- Needed: 800 a year, two on each robot.
- Each closes a round service opening in the outer face of the robot's lower arm, one at the shoulder and one at the elbow. Through it a fitter reaches the joint's screws and a grease nipple.
- The opening is Ø198 mm. Round it lies a machined flat ring, out to about Ø231, on solid metal.
- Nothing inside comes up to the ring's level.
- It carries no working load, but must stay flat enough to hold a bead of sealant all round, and stand a knock from a passing load.
- Dust and splashed water, IP54. Edges are handled at every greasing.

A flat ring and an empty opening ask for no more than a flat disc. I laser cut it from 6 mm 5052 sheet, which needs no tool and resists water, and tumble it so that a fitter's hands meet no sharp edge.

The disc is Ø230, just inside the machined ring. Six M5 screws stand on a Ø213 circle, about 107 apart. That circle leaves 4.8 mm of metal contact between each hole and the opening, and 5.8 mm outside the hole, so the sealant can run unbroken past the screws.

The holes are 5.5 mm and evenly spaced. The disc has no right or wrong way round, and the same piece fits both openings.

CAD program (build123d, mm):

```python
"""Arm cover."""

import math
from typing import NamedTuple
from build123d import *

MID = (0, 0)
WASHER = (8.4, 16, 1.6)  # hardened; with 27 N m an M8 pulls 20 kN, which it spreads to 146 MPa
CUT = Mode.SUBTRACT
UP, DOWN = (Align.CENTER, Align.CENTER, Align.MIN), (Align.CENTER, Align.CENTER, Align.MAX)


class Thread(NamedTuple):
    pitch: float
    core: float
    clearance: float
    head: float
    counterbore: float


METRIC = {3: Thread(0.5, 2.5, 3.4, 5.5, 6.5), 4: Thread(0.7, 3.3, 4.5, 7, 8), 5: Thread(0.8, 4.2, 5.5, 8.5, 10),
          6: Thread(1, 5, 6.6, 10, 11), 8: Thread(1.25, 6.8, 9, 13, 15), 10: Thread(1.5, 8.5, 11, 16, 18),
          12: Thread(1.75, 10.2, 13.5, 18, 20), 16: Thread(2, 14, 17.5, 24, 26)}


def point(axis, spot, level):
    """The point at a level of an axis; spot gives its other two coordinates in the order x, y, z."""
    u, v = spot
    return Vector({"x": (level, u, v), "y": (u, level, v), "z": (u, v, level)}[axis])


def facing(way, level, spot=MID):
    """A plane whose z points along a way such as "-y"."""
    return Plane(point(way[1], spot, level), (0, 1, 0) if way[1] == "x" else (1, 0, 0), point(way[1], MID, int(way[0] + "1")))


def polar(radius, degrees, centre=MID):
    return centre[0] + radius * math.cos(math.radians(degrees)), centre[1] + radius * math.sin(math.radians(degrees))


def circle_of(count, diameter, centre=MID, start=None):
    return [polar(diameter / 2, (180 / count if start is None else start) + 360 * k / count, centre) for k in range(count)]


class Screws(NamedTuple):
    """A set of like screws. seats: the planes that their heads bear on; grip: what they clamp;
    sink: depth of their counterbores; through: thickness of the wall, where it is tapped right through;
    washer: thickness of the washers under their heads, which is part of the grip."""
    size: int
    length: float
    seats: list
    grip: float
    sink: float = 0
    through: float = 0
    washer: float = 0

    @property
    def counterbore(self):
        return WASHER[1] + 1 if self.washer else METRIC[self.size].counterbore

    @property
    def floors(self):
        return [seat.offset(-self.washer) for seat in self.seats]

    @property
    def thread_depth(self):
        return self.through or math.ceil(self.length - self.grip + 1.5 * METRIC[self.size].pitch)

    @property
    def drill_depth(self):
        return self.through or math.ceil(self.thread_depth + 2 * METRIC[self.size].pitch)

    @property
    def mouths(self):
        return [seat.offset(-self.grip) for seat in self.seats]

    def moved(self, place):
        return self._replace(seats=[Plane(place.location * seat.location) for seat in self.seats])

    def seen_from(self, place):
        return self._replace(seats=[Plane(place.location.inverse() * seat.location) for seat in self.seats])


def screws(size, length, way, level, spots, grip, sink=0, through=0):
    return Screws(size, length, [facing(way, level, spot) for spot in spots], grip, sink, through)


ARM_COVER_D = 230
ARM_COVER_T = 6
COVER_SCREWS = screws(5, 16, "+z", ARM_COVER_T, circle_of(6, 213, start=0), ARM_COVER_T)


def holes(places, diameter, depth, align=DOWN):
    with Locations(*places):
        Cylinder(diameter / 2, depth, align=align, mode=CUT)


def clearance_holes(group):
    holes(group.seats, METRIC[group.size].clearance, group.grip)
    if group.sink:
        holes(group.floors, group.counterbore, group.sink, UP)


with BuildPart() as cover:
    Cylinder(ARM_COVER_D / 2, ARM_COVER_T, align=UP)
    clearance_holes(COVER_SCREWS)

result = cover.part
```
